You have the top cover of our round serving robot: blue, wiped many times a day, and the place where staff work the controls.

Datum is the upper edge of the body, a tube of R250, on its axis, with the front toward -x. The controls lie at 30 mm. In the middle is a touch panel, 140 mm in x by 210 in y, corners R8, its glass at exactly 30 mm. Round the glass runs a ledge 6 mm wide, 2.5 mm lower. The joint to the glass will be filled with sealant, about 3 mm wide.

An emergency stop for a standard 22 mm keyed hole goes at x = 178, and two 16 mm buttons at x = 160, y = ±55. Pillars beside the stop will be fitted to your underside and take a blow on it. Two Ø50 speakers face up at x = -150, y = ±60. 200 caps a year.

A shallow dish, Ø500 and 30 mm high, is easy to vacuum form, and at 200 a year the one-sided tool pays where an injection mould wouldn't. I use ABS that comes off the tool 2.5 mm thick. Resting on the panel's ledge, it then ends level with the glass, and a cloth meets no step.

The cutout is 146 x 216 mm with R11 corners, which gives the 3 mm joint all round.

The edge slopes down at 45° with large rounds, 54 mm above and 19 mm below, so the sheet stretches gently and there is no sharp rim at hand height. The top stays flat out to about R205. The stop button's collar ends near R192, so it seats fully.

Its hole is Ø22.3 with the key notch, which keeps the button from turning when it is twisted free. The two buttons get Ø16.2. Over each speaker are five slots, 26 x 3.5 mm. All openings are routed after forming, and the cap is painted.

CAD program (CadQuery, mm):

```python
"""Cap."""

import math
import cadquery as cq

BODY_R = 250
FORMED = 2.5                # vacuum-formed ABS, as it comes off the tool
TRIM_GAP = 0.1              # between a formed shell and its neighbour
CAP_Z = 1151
TOP_Z = 1181
CAP_CHAMFER, CAP_ROUNDS = 22.5, (54, 19)
STOP_X = 178
STOP_HOLE, STOP_NOTCH, STOP_OVER_NOTCH = 22.3, 3.2, 24.1    # IEC 60947-5-1 panel hole, 22 mm, with its key notch
BUTTONS, BUTTON_HOLE = [(160, 55), (160, -55)], 16.2        # brake release and power
PANEL_X = 140
PANEL_Y = 210
PANEL_ROUND = 8
PANEL_JOINT = 3
SPEAKERS = [(-150, 60), (-150, -60)]


def formed_section(points, rounds, thickness=FORMED):
    """Half section of a formed shell: its show face runs through the points from the crown to the open edge, with rounded corners."""
    points = [cq.Vector(*p) for p in points]
    show, inside = [points[0]], []
    for before, corner, after, radius in zip(points, points[1:], points[2:], rounds):
        u, v = (before - corner).normalized(), (after - corner).normalized()
        half = u.getAngle(v) / 2
        center = corner + (u + v).normalized() * (radius / math.sin(half))
        arc = [
            corner + u * (radius / math.tan(half)),
            center + (corner - center).normalized() * radius,
            corner + v * (radius / math.tan(half)),
        ]
        show += arc
        inside += [p + (center - p).normalized() * thickness for p in arc]
    inside = [show[0] + inside[0] - show[1], *inside, points[-1] + inside[-1] - show[-1]]
    show.append(points[-1])

    section = cq.Workplane("XZ").moveTo(inside[0].x, inside[0].y)
    for line in (show, inside[::-1]):
        section = section.lineTo(line[0].x, line[0].y)
        for k in range(1, len(line) - 1, 3):
            section = section.lineTo(line[k].x, line[k].y).threePointArc(line[k + 1], line[k + 2])
        section = section.lineTo(line[-1].x, line[-1].y)
    return section.close()


CAP_H = TOP_Z - CAP_Z
CAP_LINE = [(0, CAP_H), (BODY_R - CAP_CHAMFER, CAP_H), (BODY_R - 0.4, CAP_H - CAP_CHAMFER), (BODY_R, 0)]
GRILLE = [(x + 8 * k, y) for x, y in SPEAKERS for k in range(-2, 3)]
GRILLE_SLOT, PANEL_CUTOUT = (26, 3.5), (PANEL_X + 2 * PANEL_JOINT, PANEL_Y + 2 * PANEL_JOINT, PANEL_ROUND + PANEL_JOINT)


def make_cap():
    cap = formed_section(CAP_LINE, CAP_ROUNDS).revolve(360, (0, 0, 0), (0, 1, 0))
    below = cq.Workplane("XY", origin=(0, 0, TRIM_GAP)).circle(2 * BODY_R).extrude(-FORMED)

    top = cq.Workplane("XY", origin=(0, 0, CAP_H))
    width, height, corner = PANEL_CUTOUT
    panel = top.rect(width, height).extrude(-FORMED).edges("|Z").fillet(corner)
    stop = top.center(STOP_X, 0).circle(STOP_HOLE / 2).extrude(-FORMED)
    notch = (
        top.center(STOP_X + STOP_OVER_NOTCH - STOP_HOLE / 2 - STOP_NOTCH, 0)
        .slot2D(2 * STOP_NOTCH, STOP_NOTCH)
        .extrude(-FORMED)
    )
    buttons = top.pushPoints(BUTTONS).circle(BUTTON_HOLE / 2).extrude(-FORMED)
    grille = top.pushPoints(GRILLE).slot2D(*GRILLE_SLOT, angle=90).extrude(-FORMED)

    return cap.cut(below).cut(panel).cut(stop).cut(notch).cut(buttons).cut(grille)


result = make_cap()
```
